Between a phone holder's base and its ball joint, this arm sets how far the screen leans. It pivots on an M5 screw in a fork 24.3 mm wide, whose cheeks are drawn in to clamp it by friction; the fork's floor is rounded to 9.3 mm about the pivot, and its end stops meet the arm 9 mm in front of and behind the pivot's axis. The ball joint has an M5 stem 8 mm long. Its shoulder sits 78 mm along the arm and 9.8 mm forward of the pivot, facing 63 degrees forward of the arm's line, with the ball's centre 15 mm further out. Someone may push the phone with 20 N in any direction, up to 68 mm from the ball's centre. It is wiped with disinfectant. Yearly number: 20.

An angled boss on a hollow arm would take several set-ups on a mill. Printed in PA12 powder it comes in one piece, lying on its side.

The fork fixes the body at 24 mm wide and 18 mm deep, with ends rounded to 9 mm. The full width at the pivot gives the cheeks a solid face to clamp. Beyond it, a pocket 41 mm long opens to the rear and leaves 3 mm walls.

At worst, 20 N on the phone bends the open channel at the pocket's lower end with 2.8 N m, some 7 MPa, or twists it with 1.8 N m, some 11 MPa. PA12 carries both, so the pocket can stay.

The boss is 13 mm across. Its 6 mm hole, 10 mm deep, takes a heat-set M5 insert, because a thread cut in nylon would wear.

The part in FreeCAD (millimetres):

```python
"""Holder arm."""

import FreeCAD as App
import Part
from FreeCAD import Vector

ARM_W = 24
ARM_R = 9
ARM_L = 73
STUD_BEND = 63
ARM_BOSS = 11

ARM_HEAD = App.Placement(
    Vector(0, 0, ARM_L), App.Rotation(Vector(1, 0, 0), STUD_BEND)
) * App.Placement(Vector(0, 0, ARM_BOSS), App.Rotation())

x0 = -ARM_W / 2
profile = Part.Wire([
    Part.LineSegment(Vector(x0, ARM_R, 0), Vector(x0, ARM_R, ARM_L)).toShape(),
    Part.Arc(
        Vector(x0, ARM_R, ARM_L),
        Vector(x0, 0, ARM_L + ARM_R),
        Vector(x0, -ARM_R, ARM_L),
    ).toShape(),
    Part.LineSegment(Vector(x0, -ARM_R, ARM_L), Vector(x0, -ARM_R, 0)).toShape(),
    Part.Arc(
        Vector(x0, -ARM_R, 0),
        Vector(x0, 0, -ARM_R),
        Vector(x0, ARM_R, 0),
    ).toShape(),
])
arm = Part.Face(profile).extrude(Vector(ARM_W, 0, 0))
arm = arm.cut(Part.makeCylinder(5.3 / 2, ARM_W + 2, Vector(x0 - 1, 0, 0), Vector(1, 0, 0)))

# hollow from behind
arm = arm.cut(Part.makeBox(18, 2 * ARM_R - 3, ARM_L - 14 - 18, Vector(-9, -ARM_R + 3, 18)))

boss = Part.makeCylinder(13 / 2, ARM_BOSS, Vector(0, 0, -ARM_BOSS))
bore = Part.makeCylinder(6 / 2, 10, Vector(0, 0, -10))
arm = arm.fuse(boss.transformed(ARM_HEAD.toMatrix())).removeSplitter()
arm = arm.cut(bore.transformed(ARM_HEAD.toMatrix()))

result = arm
Part.show(result)
```
